Rain and spray fall onto the open top of a drone motor, and this cover keeps them out while the motor still breathes. It spins with the rotor at up to 2,500 rpm. Heights are from the rotor's flat top, which has air windows from 22.3 to 44 mm radius. Four M2 threads lie at 48 mm radius, 45° to either side of the two opposite blade posts. The posts are 19.8 mm thick, stand 41 mm from the axis and rise 14 mm; the blades sweep just above them. In the middle, a fixed nut 35 mm across its corners or a 42 mm rubber cap must stay free. Below the top, the rotor is 112 mm across. Help from the cover in moving cooling air is welcome. We use 240,000 a year.

The cover is a shallow ring, 136 mm across, so its brim overhangs the rotor by 12 mm and drips fall clear. Four bosses hold it 4 mm off the rotor's top, and air from the windows leaves through that gap. Under the brim stand 18 straight vanes, 1 mm outside the rotor. They fling the air out and draw more through the motor, and being straight they work in both directions of rotation.

The centre hole is 44 mm, which clears the cap by 1 mm. It ends at 22 mm radius and so covers the windows; a 48 mm hole would clear the cap by 3 mm, but leave 1.7 mm of each window's inner end open to the rain. Two 25 mm holes pass the posts with 2.6 mm all round. The top lies below 6 mm, well under the blades.

At 2,500 rpm the rim moves at 18 m/s, and its hoop stress is only 0.4 MPa. A 1.8 mm skin of PA6-GF30 is therefore enough. Vanes, bosses and sunk screw seats all draw along the axis, so the mould needs no slides.

The model, in FreeCAD:

```python
"""Motor top cover. The rain cover; vanes under its brim draw air through the motor. Its origin is on the rotor's flat top, on the axis."""

import math
import FreeCAD as App
import Part
from FreeCAD import Vector

DRAFT = 1.0
CLEAR = {2: 2.4, 2.5: 2.9, 3: 3.4, 4: 4.5, 5: 5.5, 6: 6.6}  # ISO 273 medium
BOTH = (1, -1)
Z = Vector(0, 0, 1)


def polar(radius, angle):
    return radius * math.cos(math.radians(angle)), radius * math.sin(math.radians(angle))


def slope(angle):
    return math.tan(math.radians(angle))


RING_D = 112
POST_R = 41
COVER_D, COVER_VANES, COVER_SCREWS = 136, 18, [polar(48, 45 + 90 * k) for k in range(4)]


def rod(start, end, d, draft=0):
    """A round bar, d across at its start; it narrows by the draft, or widens if that is negative."""
    way = Vector(*end) - Vector(*start)
    if not draft:
        return Part.makeCylinder(d / 2, way.Length, Vector(*start), way)
    return Part.makeCone(d / 2, d / 2 - way.Length * slope(draft), way.Length, Vector(*start), way)


def spun(profile):
    """A profile of corners (radius, z) revolved about z."""
    points = [Vector(u, 0, z) for u, z in profile]
    face = Part.Face(Part.makePolygon(points + points[:1]))
    return face.revolve(Vector(0, 0, 0), Z, 360)


r = COVER_D / 2
cover = spun([(22, 4), (54, 4), (r - 1.8, 2), (r - 1.7, -1), (r, -1), (r - 0.2, 3), (r - 0.9, 3.7), (54, 5.8), (22, 5.8)])  # it covers the windows' inner ends

# The vane is full size at z = 5 and narrows on all four sides down to z = -6
inset = 11 * slope(DRAFT)
vane = Part.makeWedge(
    RING_D / 2 + 1 + inset, -6, -0.7 + inset, -0.7, RING_D / 2 + 1,
    r - inset, 5, 0.7 - inset, 0.7, r,
)
vane.rotate(Vector(0, 0, 0), Vector(1, 0, 0), 90)
vane = vane.common(spun([(RING_D / 2, 4.6), (r - 1, 2.6), (r - 1, -0.8), (r - 7, -5), (RING_D / 2, -5)]))
vanes = [vane.rotated(Vector(0, 0, 0), Z, 360 / COVER_VANES * k) for k in range(COVER_VANES)]

bosses = [rod((*at, 0), (*at, 4.5), 7.4, -2) for at in COVER_SCREWS]
cover = cover.multiFuse(vanes + bosses).removeSplitter()

holes = []
for at in COVER_SCREWS:
    holes += [rod((*at, -1), (*at, 3), CLEAR[2]), rod((*at, 2), (*at, 7), 4.6, -2)]
for side in BOTH:
    holes.append(Part.makeCylinder(12.5, 10, Vector(side * POST_R, 0, 0)))
cover = cover.cut(holes).removeSplitter()

result = cover
Part.show(result)
```
